Beside a row of wafer pod ports, a side guard keeps hands away from the moving pods. Operators must still see the pods through it.

- The pane is bonded to the inner face of a bent sheet frame. Datum: the frame's fold and its mid-height.
- The frame's leaf reaches 294 from the fold and is 900 high. Its opening runs from 18 to 280 from the fold and 434 up and down from the middle.
- The fold's inner curve ends 4 from the datum.
- The bond needs a lap of at least 8 all round.
- A person may lean on the middle with 100 N. It must not splinter if struck.
- Clean room, 20 °C.
- Two to a machine, 120 a year.

Clear and safe against splinters means polycarbonate rather than glass or acrylic. A flat pane at 120 a year is routed from sheet, with no tooling.

I make it 282 × 890. That laps the opening by 10 at the sides and 11 at top and bottom. Its near edge lies 8 from the fold, clear of the inner curve, so it beds flat.

The thickness is 4. Across the opening of 262, a push of 100 N gives 100 × 262/4 = 6,550 N·mm. Over a strip as wide as the span that is about 9 MPa, far below what polycarbonate bears. It will bow visibly, which a guard may. The corners have a radius of 6, so none is sharp to handle.

The model, in FreeCAD:

```python
"""Guard pane."""

import FreeCAD as App
import Part
from FreeCAD import Vector

SHEET = 2

PANE_T = 4
GUARD_DEPTH, GUARD_Z, GUARD_TOP = 280, 795, 1695

half = (GUARD_TOP - GUARD_Z) / 2
glass = Part.makeBox(GUARD_DEPTH + 2, PANE_T, 2 * (half - 5), Vector(8, SHEET, 5 - half))
corners = [e for e in glass.Edges if e.BoundBox.YLength > PANE_T / 2]
glass = glass.makeFillet(6, corners)

result = glass
Part.show(result)
```
